Between a robot's cast foot and the welded stand below it there is a 20 mm gap. One of these pieces fills it at each corner. Positions are from the robot's vertical axis.

- Below: a painted steel plate, 325 mm square, not machined after welding, with a 160 mm hole in the middle.
- Above: a foot 320 mm square with 24 mm corner radii. Inside a 302 mm circle its underside is recessed and does not bear.
- An M16 bolt passes through at (135, 135) mm.
- Load: about 60 kN of bolt preload, plus 8 kN from tipping.
- Metal dust, indoors.
- 3,200 a year.

Only the part of the foot outside the 302 mm circle bears, so the pad has to reach well into the corner. A 105 mm square, flush with the plate's edges, gives about 5,850 mm² of contact. The pressure is 68,000 / 5,850 = 12 MPa, low for phenolic laminate pressed across its layers.

Laminate doesn't rust between painted faces, and a fitter can dress it by hand where the welded plate is out of true. Steel pads would need a grinder.

I saw the squares from 20 mm strip and drill one 18 mm hole. It lies 25 mm off centre both ways, toward the outer corner, because the bolt does. The pad's inner corner is 81 mm from the axis and just clears the plate's hole. One shape serves all four corners, turned by 90° each time.

The model, in CadQuery:

```python
"""Packing. The origin is the middle of its underside, which lies at (110, 110) from the robot's axis."""

import cadquery as cq

CLEAR = {3: 3.4, 4: 4.5, 5: 5.5, 6: 6.6, 8: 9, 10: 11, 16: 18}
RISER_PLATE = 325
PACKING, PACKING_T = 105, 20
FOOT_BOLT = 135

PACKING_AT = (RISER_PLATE - PACKING) / 2

packing = (
    cq.Workplane("XY")
    .rect(PACKING, PACKING)
    .extrude(PACKING_T)
    .faces(">Z")
    .workplane(origin=(0, 0, PACKING_T))
    .pushPoints([(FOOT_BOLT - PACKING_AT, FOOT_BOLT - PACKING_AT)])
    .hole(CLEAR[16])
)

result = packing
```
